- Carries a floor-standing dry vacuum pump and its motor starter in an instrument bay. The whole pump weighs 334 N, its centre slightly left of the middle.
- Datum: base centre at floor level; x across, y to the rear.
- Top surface 40 mm above the floor.
- Two pump brackets stand on it. Their feet reach from x ±65 to ±96 and take M6 screws at x ±75, y −52, 8 and 68.
- The starter sits at the front: M4 screws at x ±45, y −142, and an M4 earth stud at x −32, y −152.
- Four M10 levelling bolts meet the floor at x ±120, y ±133, with 20 mm washers.
- A 100 N horizontal pull, 246 mm above the floor, mustn't tip or bend it.
- Dry room, 5 to 40 °C.
- 1,000 a year.

The brief asks for a raised, flat deck on a stance that resists tipping. One 4 mm S235 sheet, laser-cut, bent into a hat section and powder coated, gives both.

The deck stands 30 mm above the underside of the runners. That leaves 26 mm below it for nuts and screw ends.

The pull makes 100 N × 0.246 m = 25 Nm. Bolts 240 mm apart hold with 334 N × 0.12 m = 40 Nm, less a little for the off-centre weight.

One bracket can press with half the weight plus 100 N × 206 / 150, about 304 N. The floor carries it at the levelling bolts, 45 mm outside the screws. Over the 120 mm screw row, that is at most 304 × 45 / (120 × 4² / 6) = 43 MPa, far below yield.

The runners are flat for 24 mm beyond the bend, so the 20 mm washers sit level. Every hole lies clear of the bends. The base is 320 mm long and 266 mm wide, with 6 mm chamfers on its corners.

CAD program (build123d, mm):

```python
"""Base. z = 0 is the underside of the runners, 10 mm above the floor."""

from math import hypot
from build123d import *

CUT = Mode.SUBTRACT
CLEAR = {4: 4.5, 5: 5.5, 6: 6.6, 8: 9, 10: 11}
SHEET_T, BASE_H, BASE_TOP_W, BASE_W, BASE_FRONT, BASE_L, BASE_CORNER = 4, 30, 210, 266, -160, 320, 6
BRACKET_X = 96
BRACKET_HOLE = 21
FOOT_SCREWS = (-52, 8, 68)


def corners(width, height, centre=(0, 0)):
    return [(centre[0] + i * width / 2, centre[1] + j * height / 2) for i, j in ((1, 1), (-1, 1), (-1, -1), (1, -1))]


BASE_FEET = [(side * (BRACKET_X - BRACKET_HOLE), y) for side in (-1, 1) for y in FOOT_SCREWS]
LEVELLERS = corners(240, 266)
STARTER_SCREWS, BASE_EARTH = [(-45, -142), (45, -142)], (-32, -152)


def profile(outline, plane=Plane.XY):
    with BuildSketch(plane) as sketch:
        with BuildLine():
            for a, b in zip(outline, [*outline[1:], outline[0]]):
                if len(b) == 3:
                    RadiusArc(a[:2], b[:2], -b[2])
                elif hypot(b[0] - a[0], b[1] - a[1]) > 1e-6:
                    Line(a[:2], b)
        make_face()
    return sketch.sketch


def rod(d, z0, z1, places=((0, 0),), mode=Mode.ADD, on=Location()):
    with Locations(*[on * Pos(x, y, (z0 + z1) / 2) for x, y in places]):
        Cylinder(d / 2, abs(z1 - z0), mode=mode)


def hole(d, z0, z1, places=((0, 0),), on=Location()):
    rod(d, z0, z1, places, CUT, on)


t, web, edge = SHEET_T, BASE_TOP_W / 2, BASE_W / 2
section = [(0, BASE_H - t), (web - 2 * t, BASE_H - t), (web - t, BASE_H - 2 * t, -t), (web - t, 2 * t), (web + t, 0, 2 * t), (edge, 0),
           (edge, t), (web + t, t), (web, 2 * t, -t), (web, BASE_H - 2 * t), (web - 2 * t, BASE_H, 2 * t), (0, BASE_H)]
with BuildPart() as base:
    extrude(profile(section, Plane.XZ.offset(-BASE_FRONT)), BASE_L, dir=(0, 1, 0))
    chamfer(base.edges().filter_by(Axis.Z).group_by(Axis.X)[-1], BASE_CORNER)
    mirror(about=Plane.YZ)
    hole(CLEAR[10], 0, t, LEVELLERS)
    hole(CLEAR[6], 0, BASE_H, BASE_FEET)
    hole(CLEAR[4], 0, BASE_H, [*STARTER_SCREWS, BASE_EARTH])

result = base.part
```
